- Holds six contacts and mates downward on a live server header as a fan module is lowered in.
- Datum: cradle floor z = 0, z up; x = y = 0 in the middle of the cradle's opening, notch left out.
- Cradle: opening 13.8 (x) by 9.4 mm (y), with a notch 4.2 mm wide and 1.4 mm deep in the +y end. Walls 13.8 mm apart in x carry lips 1.6 mm wide and 8.5 mm long, 2.2 mm above the floor; the one at -x springs aside. The housing must float at least 0.4 mm each way and fit one way round.
- Header: plastic face at z = -9.7. Two rows of three 0.64 mm square posts, 5.84 mm long and 2.54 mm apart, three along y.
- Contacts: 2.0 by 2.7 mm, 9.1 mm long, loaded from above. They grip 0.9 mm behind the nose. A lance 0.5 mm wide on the 2.0 mm face ends 3.2 mm behind it.
- Ground (x = 1.27, y = 2.54) makes first, presence (x = 1.27, y = 0) last.
- 20 N either way; UL 94 V-0; 300,000 a year.

Float and hold are settled together by the flange. At 12.8 by 17.6 mm it has 0.5 mm to each wall and still lies 0.6 mm under a lip at the end of its travel. Being 2 mm thick, it keeps 0.2 mm of play in height. A steep chamfer, 0.7 by 1.5 mm, under one long edge spreads the springing lip on the way in.

The body is 8 by 8.4 mm and ends at z = -9.4, 0.3 mm above the header. A rib 1.4 mm long enters the notch, so the housing cannot go in backwards.

Each post meets a funnel 2.3 mm wide, which gathers it from (2.3 - 0.64) / 2 = 0.8 mm aside. The floors under the contacts are 1.2 mm for ground, 2.2 mm for presence and 1.7 mm for the rest, which sets the order of making.

Side windows catch the lances; one slide on each side forms them. PA6 V0 is tough enough for the snap fit. The walls between ways are only 0.44 mm, so they need care in filling.

CAD program (CadQuery, mm):

```python
"""Plug housing."""

import math
import cadquery as cq

DRAFT = 0.6
HOOK_L = 8.5
FLOAT = 0.5
PLUG_FLANGE, PLUG_BODY, PLUG_WELL = (12.8, 17.6, 2), (8, 8.4, 9.4), (8, 8.6, 1)
PIT_D, PIT_AT, MARK, MARK_Y, MARK_DEPTH = 1.6, (-4.6, 7), (2.6, 1.3), 6.2, 0.15
PLUG_KEY = (1.2, 1.4)  # a rib on the +y end, for the cradle's notch
LEAD_IN_W, LEAD_IN_H, LEAD_IN_L = 0.7, 1.5, HOOK_L + 3 * FLOAT  # steep chamfer under the flange's -x edge, which spreads the springing lip
WAY_PITCH, WAY_W, WAY_X0, WAY_X1 = 2.54, 2.1, 0.33, 3.2
WAY_FLOORS = (1.7, 2.2, 1.2, 1.7, 1.7, 1.7)  # ground makes first and presence last
ENTRY, THROAT = 2.3, 0.8  # funnels, which gather more than the float
LATCH_W, LATCH_Z0, LATCH_Z1 = 0.9, 0.3, 3.3
UP = (True, True, False)


def way_places():
    """Where each post's axis meets the floor of its way, with x toward the housing's nearer side."""
    places = []
    for k, floor in enumerate(WAY_FLOORS):
        side = 1 if k < 3 else -1
        origin = (side * WAY_PITCH / 2, side * (k % 3 - 1) * WAY_PITCH, floor - PLUG_BODY[2])
        places.append(cq.Plane(origin=origin, xDir=(side, 0, 0), normal=(0, 0, 1)))
    return places


bottom, top, funnel = -PLUG_BODY[2], PLUG_FLANGE[2], min(WAY_FLOORS)

plug = (
    cq.Workplane("XY")
    .box(*PLUG_FLANGE, centered=UP)
    .edges("|Z")
    .fillet(2)
    .faces(">Z")
    .edges()
    .fillet(0.4)
)
# square edges under the cradle's lips
plug = plug.union(cq.Workplane("XY").box(PLUG_FLANGE[0], HOOK_L + 2 * FLOAT, top, centered=UP))

edge = -PLUG_FLANGE[0] / 2
lead_in = (
    cq.Workplane("XZ")
    .polyline([(edge, 0), (edge + LEAD_IN_W, 0), (edge, LEAD_IN_H)])
    .close()
    .extrude(LEAD_IN_L / 2, both=True)
)
plug = plug.cut(lead_in)

body = cq.Workplane("XY").rect(*PLUG_BODY[:2]).extrude(bottom, taper=DRAFT)
key_end = PLUG_BODY[1] / 2 + PLUG_KEY[1]
key = cq.Workplane("XY").center(0, key_end / 2).rect(PLUG_KEY[0], key_end).extrude(bottom, taper=DRAFT)
plug = plug.union(body.union(key))

plug = plug.cut(cq.Workplane("XY", origin=(0, 0, top - PLUG_WELL[2])).box(*PLUG_WELL, centered=UP))

marks = (
    cq.Workplane("XY", origin=(0, 0, top))
    .pushPoints([PIT_AT, (-PIT_AT[0], -PIT_AT[1])])
    .circle(PIT_D / 2)
    .pushPoints([(0, MARK_Y), (0, -MARK_Y)])
    .rect(*MARK)
    .extrude(-MARK_DEPTH)
)
plug = plug.cut(marks)

# Each way has a throat for the header's post, and a window for its contact's lance
for place, floor in zip(way_places(), WAY_FLOORS):
    depth = top - PLUG_WELL[2] - bottom - floor
    way = (
        cq.Workplane(place)
        .workplane(offset=depth)
        .center((WAY_X0 + WAY_X1 - WAY_PITCH) / 2, 0)
        .rect(WAY_X1 - WAY_X0, WAY_W)
        .extrude(-depth, taper=0.5)
    )
    throat = cq.Workplane(place).box(THROAT, THROAT, 2 * floor)
    window = (
        cq.Workplane(place)
        .pushPoints([((PLUG_BODY[0] - WAY_PITCH) / 2, 0, LATCH_Z0)])
        .box(2, LATCH_W, LATCH_Z1 - LATCH_Z0, centered=UP)
    )
    plug = plug.cut(way).cut(throat).cut(window)

entries = (
    cq.Workplane("XY", origin=(0, 0, bottom))
    .rarray(WAY_PITCH, WAY_PITCH, 2, 3)
    .rect(ENTRY, ENTRY)
    .extrude(funnel, taper=math.degrees(math.atan((ENTRY - THROAT) / 2 / funnel)))
)
plug = plug.cut(entries)

# A notch under each window
notches = (
    cq.Workplane("XY", origin=(0, 0, bottom))
    .rarray(PLUG_BODY[0], WAY_PITCH, 2, 3)
    .box(1.1, LATCH_W + 0.3, funnel / 2, centered=UP)
)
plug = plug.cut(notches)

result = plug
```
